- Backs the fixed leg of a rolling cable ribbon inside a robot's body, and anchors its clamp.
- Datum: a vertical edge on the backbone's side face, the left one seen from the front. x runs outward from that face, so to the left, y to the rear, z up from the part's lower end.
- Backbone: M4 threads in its side at y = 15, z = 18, 138 and 253.
- Ribbon: 26.7 wide, centred on x = 23, lying on the front plane y = 0. As the lift rises, the start of its bend climbs to z = 265.
- Clamp: 41 wide, 12 high, centred on x = 23, z = 78, with M3 screws 33.5 apart.
- Body cover: inner radius 144 about x = -88, y = -48.5.
- Light loads, dry clean air, electrically bonded to the frame. 200 a year.

One face has to lie on the backbone and another to stand square to it, which is simply an angle. Extruded 6063 angle, 45 x 25 x 4, needs only sawing, drilling and tapping, with no bending and no welding.

The 45 mm leg carries the ribbon. The clamp ends at x = 43.5, and the round cover allows about 46 at the leg's back corner, so 45 fits with 1 mm to spare. The 25 mm leg takes three 4.5 mm clearance holes. A length of 273 backs the ribbon 8 mm past the highest start of its bend.

The clamp's two M3 threads go through the 4 mm leg, eight pitches of thread. The inner one, at x = 6.25, just clears the short leg. A conductive passivation protects the metal and keeps the earth path.

The model, in CadQuery:

```python
"""Loop plate. An angle that stands on z = 0, its outer corner on the z axis: the long leg runs along -x, the short one along +y. The brief's x runs the other way."""

import cadquery as cq

CLEARANCE = {2.5: 2.9, 3: 3.4, 4: 4.5, 5: 5.5, 6: 6.6}  # ISO 273, medium
SPINE_X = 88  # half the backbone's width
CLAMP_X = -111
CLAMP_SPAN = 33.5
LOOP_Y = (48.5, -35)  # the faces that the fixed and the moving leg lie on; the ribbon rolls between them on a radius of 39, nearly 8 diameters
LOOP_PLATE_LEGS = (45, 25)  # an angle on the backbone's side, as high as the fixed leg gets
LOOP_PLATE_Z = (272, 545)
LOOP_PLATE_T = 4
LOOP_CLAMP_Z = 350
LOOP_PLATE_SCREWS = [(LOOP_Y[0] + 15, z) for z in (290, 410, 525)]


plate = (
    cq.Workplane("XY")
    .polyline([
        (0, 0),
        (0, LOOP_PLATE_LEGS[1]),
        (-LOOP_PLATE_T, LOOP_PLATE_LEGS[1]),
        (-LOOP_PLATE_T, LOOP_PLATE_T),
        (-LOOP_PLATE_LEGS[0], LOOP_PLATE_T),
        (-LOOP_PLATE_LEGS[0], 0),
    ])
    .close()
    .extrude(LOOP_PLATE_Z[1] - LOOP_PLATE_Z[0])
)
plate = (
    plate.copyWorkplane(cq.Workplane("YZ"))
    .pushPoints([(y - LOOP_Y[0], z - LOOP_PLATE_Z[0]) for y, z in LOOP_PLATE_SCREWS])
    .hole(CLEARANCE[4], LOOP_PLATE_T)
)
plate = (
    plate.copyWorkplane(cq.Workplane("XZ"))
    .pushPoints([(CLAMP_X + SPINE_X + side * CLAMP_SPAN / 2, LOOP_CLAMP_Z - LOOP_PLATE_Z[0]) for side in (-1, 1)])
    .hole(3, LOOP_PLATE_T)
)

result = plate
```
